A wind turbine's generator turns round a standing spindle. This part holds the spindle on the mast. Heights are from the mast joint.

- Mast: 125 mm flange, 76.5 mm bore, four M12 studs with spring washers on a 100 mm circle, from 45°.
- Spindle: 40 mm g6. A nut below draws it down, clamping a bearing's inner ring onto this part at height 56. A flat at height 32 and -45°, 18.5 mm off the axis, stops it turning.
- A turning lip seal runs on 50 mm at height 50, in a cover whose underside is at 48. This part enters the seal from below.
- Lock bolt: 12 mm, upright at radius 50 and 100°, side load 1.34 kN. An M5 thumb screw reaches it from the rim at height 7.
- Gust: 1.6 kN, 830 mm up. Braking: 130 N m.
- Earths the spindle; no rain along it. Outdoors.
- 1,500 a year.

The gust bends the root of the neck with 1.6 kN × 0.82 m = 1.3 kN m. I cast neck and flange as one piece of ductile iron, so no weld lies there, and round the root with 4 mm. The neck is 55 mm across with a 40 mm bore. It is sand cast round a core and turned all over.

Near its top the neck steps down to a ground 50 mm land for the lip, then tapers to 46.4 mm so that the seal slides on unhurt. The end face takes the bearing ring. A rebate in it holds an O-ring round the spindle, which stops water that enters past the set screw. That M10 screw bears on the spindle's flat.

The 14 mm flange guides the lock bolt in a 12.2 mm hole, with the thumb screw's thread running in from the rim. The spring washers are sunk 2.5 mm. Bore, lip land, end face, bolt guide and earthing faces stay free of paint.

The part in build123d (millimetres):

```python
"""Base flange. Its neck carries the spindle and clamps the lower bearing's inner ring; the lip seal runs on it.
Z = 0 lies 95 above the mast joint, which is at z = -95."""

import math
from build123d import *

PITCH = {3: 0.5, 4: 0.7, 5: 0.8, 6: 1.0, 8: 1.25, 10: 1.5, 12: 1.75}  # ISO 261 coarse
CLEAR = {3: 3.4, 4: 4.5, 5: 5.5, 6: 6.6, 8: 9.0, 12: 13.5}  # ISO 273 medium
TAP_DRILL = {3: 2.5, 4: 3.3, 5: 4.2, 6: 5.0, 8: 6.8, 10: 8.5, 12: 10.2}
LOCK_T = {6: 1.6, 8: 2, 12: 2.5}
DRILL_POINT, RUN_OUT = 118, 1.6  # degrees; pitches drilled past a thread
MAST_H = 1000  # to the flange joint
FLANGE_D, MAST_FLANGE_T = 125, 14
FLANGE_PCD, FLANGE_STUDS, FLANGE_ANGLE, FLANGE_M = 100, 4, 45, 12
GEN_Z = MAST_H + 95
BOSS_BOTTOM = -41
BEARING_BORE = 40
LOWER_BEARING_Z = -39
BOTTOM_COVER_T = 6
GEN_BOTTOM = BOSS_BOTTOM - BOTTOM_COVER_T
SEAL_BORE = 50
SEAL_LEAD_D, SEAL_LEAD_L = 46.4, 3.5  # lead-in to DIN 3760
BASE_Z, BASE_T, NECK_D = MAST_H - GEN_Z, 14, 55
BASE_SPOT_D = 22  # sinks the spring washers
BASE_PILOT_D, BASE_PILOT_H = 76, 2  # enters the mast flange
SET_SCREW_Z = -63
SET_SCREW_ANGLE = -45
SET_SCREW_M = 10
FLAT_R = 18.5
NECK_GLAND_DEEP = 1.15
NECK_GLAND_W = 2.1
BOLT_R = 50
BOLT_ANGLE = 100
BOLT_D = 12
BOLT_GUIDE = 12.2
CATCH_Z = BASE_Z + BASE_T / 2
CATCH_M = 5


def polar(r, angle, z=0):
    return Vector(r * math.cos(math.radians(angle)), r * math.sin(math.radians(angle)), z)


def circle_of(pcd, count, z=0, start=0):
    return [polar(pcd / 2, start + 360 * k / count, z) for k in range(count)]


def radial(r, angle, z):
    """A place whose Z points away from the turbine's axis, with Y upward."""
    return Plane(polar(r, angle, z), x_dir=polar(1, angle + 90), z_dir=polar(1, angle)).location


def facing(points, way):
    """Places at these points on a face that looks up (1) or down (-1)."""
    return [Location(p, (0 if way > 0 else 180, 0, 0)) for p in points]


CATCH_TAPS = ([radial(FLANGE_D / 2, BOLT_ANGLE, CATCH_Z)], CATCH_M, FLANGE_D / 2 - BOLT_R - BOLT_D / 4)
NECK_TAPS = ([radial(NECK_D / 2, SET_SCREW_ANGLE, SET_SCREW_Z)], SET_SCREW_M, NECK_D / 2 - FLAT_R)
BASE_HOLES = facing(circle_of(FLANGE_PCD, FLANGE_STUDS, BASE_Z + BASE_T, FLANGE_ANGLE), 1)
BOLT_GUIDE_HOLE, BOLT_PASS_HOLE = (Pos(polar(BOLT_R, BOLT_ANGLE, z)) for z in (BASE_Z + BASE_T, MAST_FLANGE_T))


def drill_point(d, angle=DRILL_POINT):
    return d / 2 / math.tan(math.radians(angle / 2))


def tapped(*groups):
    """What tapped holes take away: the thread, plain at its major diameter, and the tap drill's run-out."""
    holes = []
    for mouths, d, depth in groups:
        core, floor = TAP_DRILL[d], depth + RUN_OUT * PITCH[d]
        with BuildPart() as hole:
            revolve(half_section((0, 1), (0, -floor - drill_point(core)), (core / 2, -floor), (core / 2, -depth), (d / 2, -depth), (d / 2, 1)), Axis.Z)
        holes += [mouth * hole.part for mouth in mouths]
    return holes


def half_section(*corners):
    """The half section of a turned piece, from corners (r, z); a third number rounds the corner, or chamfers it if negative."""
    with BuildSketch(Plane.XZ) as section:
        with BuildLine():
            Polyline([c[:2] for c in corners], close=True)
        make_face()
        for r, z, size in (c for c in corners if len(c) == 3):
            corner = section.vertices().sort_by_distance((r, z, 0))[0]
            if size > 0:
                fillet(corner, size)
            else:
                chamfer(corner, -size)
    return section.sketch


bore, neck_top, pilot_z = BEARING_BORE / 2, GEN_BOTTOM - 1, BASE_Z - BASE_PILOT_H
rebate, floor = bore + NECK_GLAND_DEEP, LOWER_BEARING_Z - NECK_GLAND_W
with BuildPart() as part:
    revolve(half_section((bore, pilot_z, -1), (BASE_PILOT_D / 2, pilot_z, -0.5), (BASE_PILOT_D / 2, BASE_Z),
                         (FLANGE_D / 2, BASE_Z, -1), (FLANGE_D / 2, BASE_Z + BASE_T, -1), (NECK_D / 2, BASE_Z + BASE_T, 4),
                         (NECK_D / 2, neck_top, -0.5), (SEAL_BORE / 2, neck_top, 0.8), (SEAL_BORE / 2, LOWER_BEARING_Z - SEAL_LEAD_L),
                         (SEAL_LEAD_D / 2, LOWER_BEARING_Z), (rebate, LOWER_BEARING_Z, -0.2), (rebate, floor), (bore, floor)), Axis.Z)
    with Locations(*BASE_HOLES):
        CounterBoreHole(CLEAR[FLANGE_M] / 2, BASE_SPOT_D / 2, LOCK_T[FLANGE_M])
    with Locations(BOLT_GUIDE_HOLE):
        Hole(BOLT_GUIDE / 2)
    add(tapped(NECK_TAPS, CATCH_TAPS), mode=Mode.SUBTRACT)

result = part.part
```
